- Seals the flat nose of a hose adapter against the end wall of a plastic cap. It is the only seal.
- Datum: the seat, flat from 40 mm diameter outward, on the cap's axis.
- The seat ends in a recess 56 mm across and 6.5 mm high, with a 1.5 mm corner radius at the bottom.
- Above the recess the bore narrows to 53.8 mm. The part goes in through this bore and must not fall out when the cap is off.
- The nose is 53.4 mm in diameter and stops 5.35 mm above the seat.
- Holds 5 bar of water, liquid fertiliser or mild chemicals, outdoors.
- Hand-worked cams close the joint, so its push should stay near 1,000 N.
- 50,000 a year, plus spares.

EPDM stands up to water, fertiliser and weather. At 60 Shore A it is soft enough to squeeze by hand and to fold through the bore.

A thickness of 6.35 mm gives 1.0 mm of squeeze, about 16%. The nose covers 900 mm² of the ring, so 1,000 N means roughly 1.1 MPa on the faces, twice the liquid's pressure. The push is an estimate to be measured.

The outside is 55.6 mm: 0.2 mm a side free in the recess, and 0.9 mm a side behind the bore's edge. The 41.3 mm hole keeps the whole lower face on the flat seat.

A square outer edge would overlap the recess's corner by about 0.5 mm, so it is rounded to 1.2 mm. Both edges are, and the ring fits either way up. Compression moulding with the parting line at half height keeps flash off the sealing faces.

The model, in CadQuery:

```python
"""Gasket."""

import cadquery as cq

GASKET_OD, GASKET_ID, GASKET_T, GASKET_R = 55.6, 41.3, 6.35, 1.2  # the usual gasket of a 1.5 inch cam-and-groove coupling, 60 Shore A, with a rounded rim

gasket = (
    cq.Workplane("XY")
    .circle(GASKET_OD / 2)
    .circle(GASKET_ID / 2)
    .extrude(GASKET_T)
    .edges(cq.selectors.RadiusNthSelector(-1))
    .fillet(GASKET_R)
)

result = gasket
```
